A mirror in the back of a hall unit has to be kept forward in its frame without being clamped hard. Positions are from the centre of the recess that holds the glass.

1. The recess is 890 mm wide and 297 mm high. The glass in it is 3 mm thick, and its rear lies 1 mm in front of the frame's rear plane.
2. Flat wood surrounds the recess for 32 mm at the sides, 50 mm above and 45 mm below.
3. The unit's sides stand 954 mm apart, square to the frame.
4. Three self-adhesive foam pads, 50 mm square and 1.5 mm thick, go behind the glass at 0 and 380 mm either side.
5. A hand may push the glass with 60 N.
6. The place is dry and faces the wall.

20,000 a year.

Thin sheet is enough, because the frame carries it all round. The part is 3 mm MDF, 950 × 341 mm, sawn square and left bare. It laps the wood by 22 mm above and below the recess and by 30 mm at the sides, and clears the unit's sides by 2 mm each.

It seats on the wood and not on the glass, so tightening the screws can't crack the mirror. Only the foam touches both: 1.5 mm pads squeezed into a 1 mm gap press the glass lightly forward. How far the sheet gives under 60 N is to be tested.

Ten 4 mm holes stand 10 mm from the edges, four along the top, four along the bottom and one at mid-height on each side. Pan-head screws suit them, since 3 mm is too thin to countersink.

The model, in FreeCAD:

```python
"""Backer."""

import FreeCAD as App
import Part
from FreeCAD import Vector

BOARD = 18
SLAB = 15
HARDBOARD = 3  # the backs
WIDTH, HEIGHT = 990, 1850
SEAT_TOP = 522
COVE_H = 33
TOP_RAIL, HOOK_RAIL, PANEL_OPENING = 60, 88, 855
INSIDE = WIDTH - 2 * BOARD
TOP_UNDER = HEIGHT - SLAB
POST_TOP = TOP_UNDER - COVE_H
PANEL_TOP = SEAT_TOP + PANEL_OPENING
SILL, LINTEL = PANEL_TOP + HOOK_RAIL, POST_TOP - TOP_RAIL
REBATE = 10
BACKER_LAP = 22
SHEET_EDGE = 10
LEDGE = SILL - REBATE
REBATE_TOP = LINTEL + REBATE
BACKER_H = REBATE_TOP - LEDGE + 2 * BACKER_LAP
BACK_INSET = 2
GRID = 32
SMALL_CLEARANCE = 4


def around(middle, *steps):
    return [middle + way * step for step in steps for way in (-1, 1)]


PAN_SCREWS = [(x, y) for x in around(0, 4 * GRID, 11 * GRID) for y in around(0, BACKER_H / 2 - SHEET_EDGE)] + [
    (x, 0) for x in around(0, INSIDE / 2 - BACK_INSET - SHEET_EDGE)
]

length = INSIDE - 2 * BACK_INSET
width = BACKER_H
thickness = HARDBOARD

sheet = Part.makeBox(length, width, thickness, Vector(-length / 2, -width / 2, -thickness / 2))
holes = [Part.makeCylinder(SMALL_CLEARANCE / 2, 2 * thickness, Vector(x, y, -thickness)) for x, y in PAN_SCREWS]

result = sheet.cut(holes)
Part.show(result)
```
